A sewing head's main motor drives a toothed belt at 1200 rpm, right where an operator's hand can go. Cover the motor's end of that belt.

The motor hangs on a 15 mm thick aluminium plate. Use the plate's belt-side face and the motor's axis as datum. The pulley is 52 mm across its flanges and stands from 1 to 21 mm off the face. The plate's top edge is 47.5 mm above the axis and its front edge 48 mm in front; below the axis it goes on for 72.5 mm. Halfway through its thickness it has two M4 threads, 8 mm deep: one in the top edge, 62 mm behind the axis, and one in the front edge, 20 mm below the axis. The belt leaves toward the rear, into another cover whose wall begins 83 mm behind the axis.

To tension the belt, the fitter shifts the plate by about 1 mm, and the cover mustn't get in the way of that. It comes off for belt changes. Below the axis, 66 mm is free. 20 a year of this hand.

The cover fixes to the motor plate alone, so it travels along when the belt is tensioned. It is a shallow box of 2 mm DC01, laser-cut, folded and powder coated, with the rear side left open for the belt. That open edge ends 82 mm behind the axis, 1 mm short of the neighbouring cover.

Top and front walls are 52 mm deep. They lap over the plate's edges by its full 15 mm, and one M4 screw through each holds the box. The bottom wall can't do the same, because the plate continues below it. It is only 36 mm deep and stops 1 mm from the plate's face.

The outer wall stands 37 mm off the plate, which leaves 14 mm beyond the pulley. Above, below and in front there are about 22 mm round its flanges, so neither a slack belt nor a dented cover touches. Two screws are all that a belt change asks for here.

CAD program (CadQuery, mm):

```python
"""Motor cover. The origin is the sewing head's needle hole: the motor's axis runs along x at y = -165, z = -212.5,
and the plate's belt-side face lies on x = 420. +x points away from the plate, +y to the rear and +z up."""

import cadquery as cq


def mid(span):
    return (span[0] + span[-1]) / 2


M4_CLEARANCE = 4.5
SHEET, BEND = 2, 2  # covers, and their inner bend radius
COLUMN = (300, 420)
COLUMN_HALF = 80
JACK_Z = -212.5
MOTOR_COVER_X = 457
MOTOR_PLATE = ((405, COLUMN[1]), (-213, -COLUMN_HALF - 3), (-285, -165))

(x0, x1), (y0, y1), (_, top) = MOTOR_PLATE
x = MOTOR_COVER_X
t, zone = SHEET, SHEET + BEND
front = y0 - t
low, high = JACK_Z - 50, top + t

# The floor with the top wall and the shorter bottom wall
piece = (
    cq.Workplane("XZ", origin=(0, y1, 0))
    .moveTo(x0, high)
    .lineTo(x - zone, high)
    .tangentArcPoint((x, high - zone), relative=False)
    .lineTo(x, low + zone)
    .tangentArcPoint((x - zone, low), relative=False)
    .lineTo(x1 + 1, low)
    .lineTo(x1 + 1, low + t)
    .lineTo(x - zone, low + t)
    .tangentArcPoint((x - t, low + zone), relative=False)
    .lineTo(x - t, high - zone)
    .tangentArcPoint((x - zone, high - t), relative=False)
    .lineTo(x0, high - t)
    .close()
    .extrude(y1 - (front + zone))
)

# The front wall, folded from the same floor
front_fold = (
    cq.Workplane("XY", origin=(0, 0, low + zone))
    .moveTo(x0, front)
    .lineTo(x - zone, front)
    .tangentArcPoint((x, front + zone), relative=False)
    .lineTo(x, y1)
    .lineTo(x - t, y1)
    .lineTo(x - t, front + zone)
    .tangentArcPoint((x - zone, front + t), relative=False)
    .lineTo(x0, front + t)
    .close()
    .extrude(high - low - 2 * zone)
)

# Beyond the bend, the front wall runs on to close the corners
front_wall = cq.Workplane("XY", origin=(x0, front, low)).box(
    x - zone - 1 - x0, t, high - low, centered=False
)
piece = piece.union(front_fold).union(front_wall)

# Screw holes in the top and front walls
top_hole = (
    cq.Workplane("XY", origin=(mid((x0, x1)), y1 - 20, high))
    .circle(M4_CLEARANCE / 2)
    .extrude(-SHEET)
)
front_hole = (
    cq.Workplane("XZ", origin=(mid((x0, x1)), front, JACK_Z - 20))
    .circle(M4_CLEARANCE / 2)
    .extrude(-SHEET)
)

result = piece.cut(top_hole).cut(front_hole)
```
